- Sun gear of a planetary stage, driven by the carrier of the stage before. Datum: that carrier's front face, z = 0, plus toward the output.
- Carrier: 4 mm thick, with a 10 mm hole that has a flat 4 mm from the axis.
- Three planets on a 25.2 mm circle, 120° apart: 18 teeth, module 0.7, 20°, teeth thinned by 0.04 mm, from z = 0.7 to 9.7. Each mesh needs 0.08 mm of play.
- The output carrier's rear face is at z = 9.8.
- A loose thrust washer with a 14.2 mm bore, at z = 0 to 0.5, must be centred by this gear.
- Torque 1.1 N m, 57 N a mesh; no bearing, so the planets alone centre it. Grease for life.
- 1,500 a year.

The planets' pitch diameter is 12.6 mm and they sit 12.6 mm off the axis, so this gear also has a 12.6 mm pitch diameter and 18 teeth.

57 N on 8.8 mm of tooth gives about 480 MPa of contact pressure, and more if one planet takes a larger share. That calls for a hard surface: 16MnCr5, hobbed and case-hardened.

The teeth are 9.5 mm long and end 0.3 mm before the output carrier. Their 14 mm tips centre the washer. The front ends are chamfered by 0.5 mm to lead into the planets, and each tooth is thinned by 0.04 mm.

The shank is 10.03 mm across, less than the 10.85 mm tooth roots, so the hob runs out over it. It presses into the carrier by 0.03 mm, over 3.7 of its 4 mm, and its flat drives.

The part in FreeCAD (millimetres):

```python
"""Second sun. Here z = 0 is the shank's rear end, level with the carrier's rear face; the brief's datum is at z = 4. Plus is toward the output in both."""

import math
import FreeCAD as App
import Part
from FreeCAD import Vector

EDGE = 0.3  # chamfer of turned edges
PRESS = 0.03
MODULE = 0.7
SUN_Z = 18
BACKLASH = 0.04
TOOTH_CHAMFER = 0.5  # leads the teeth into mesh
CARRIER_1_W = 4
SUN_W, SHANK_D, SHANK_FLAT = 9.5, 10, 4  # the second sun and its shank in the first carrier


def polar(r, angle):
    return Vector(r * math.cos(math.radians(angle)), r * math.sin(math.radians(angle)), 0)


def rims(cylinder, *heights):
    """The round edges at each z."""
    return [e for e in cylinder.Edges if any(abs(e.CenterOfMass.z - z) < 0.001 for z in heights)]


def gear_outline(teeth, addendum=1, dedendum=1.25, thinner=BACKLASH):
    """Involute teeth; the first stands on the x axis."""
    pitch, pressure = MODULE * teeth / 2, math.radians(20)
    base, root, tip = pitch * math.cos(pressure), pitch - dedendum * MODULE, pitch + addendum * MODULE
    involute = lambda a: math.tan(a) - a
    half = lambda r: math.degrees((math.pi * MODULE / 2 - thinner) / (2 * pitch) + involute(pressure) - involute(math.acos(base / r)))
    foot, step = max(base, root), 360 / teeth
    radii = [foot + (tip - foot) * i / 4 for i in range(5)]
    edges = []
    for a in (step * i for i in range(teeth)):
        start, end = a - half(foot), a + half(foot)
        rising, falling = Part.BSplineCurve(), Part.BSplineCurve()
        rising.interpolate([polar(r, a - half(r)) for r in radii])
        falling.interpolate([polar(r, a + half(r)) for r in reversed(radii)])
        if root < foot:
            edges.append(Part.LineSegment(polar(root, start), polar(foot, start)).toShape())
        edges.append(rising.toShape())
        edges.append(Part.Arc(polar(tip, a - half(tip)), polar(tip, a), polar(tip, a + half(tip))).toShape())
        edges.append(falling.toShape())
        if root < foot:
            edges.append(Part.LineSegment(polar(foot, end), polar(root, end)).toShape())
        edges.append(Part.Arc(polar(root, end), polar(root, a + step / 2), polar(root, start + step)).toShape())
    return Part.Face(Part.Wire(edges))


def spur_gear(teeth, width, *leading):
    """The teeth are chamfered at each z in leading."""
    tips, outline = MODULE * (teeth + 2), gear_outline(teeth, addendum=1.1)
    blank = Part.makeCylinder(tips / 2, width)
    blank = blank.makeChamfer(TOOTH_CHAMFER, rims(blank, *leading))
    # the seam of the blank goes between two teeth, so that it splits no tip
    blank.rotate(Vector(0, 0, 0), Vector(0, 0, 1), 180 / teeth)
    return blank.common(outline.extrude(Vector(0, 0, width)))


teeth = spur_gear(SUN_Z, SUN_W, SUN_W)
shank = Part.makeCylinder((SHANK_D + PRESS) / 2, CARRIER_1_W)
shank = shank.makeChamfer(EDGE, rims(shank, 0))
shank = shank.cut(Part.makeBox(SHANK_D, 2 * SHANK_D, CARRIER_1_W, Vector(SHANK_FLAT, -SHANK_D, 0)))
sun = shank.fuse(teeth.translated(Vector(0, 0, CARRIER_1_W))).removeSplitter()

result = sun
Part.show(result)
```
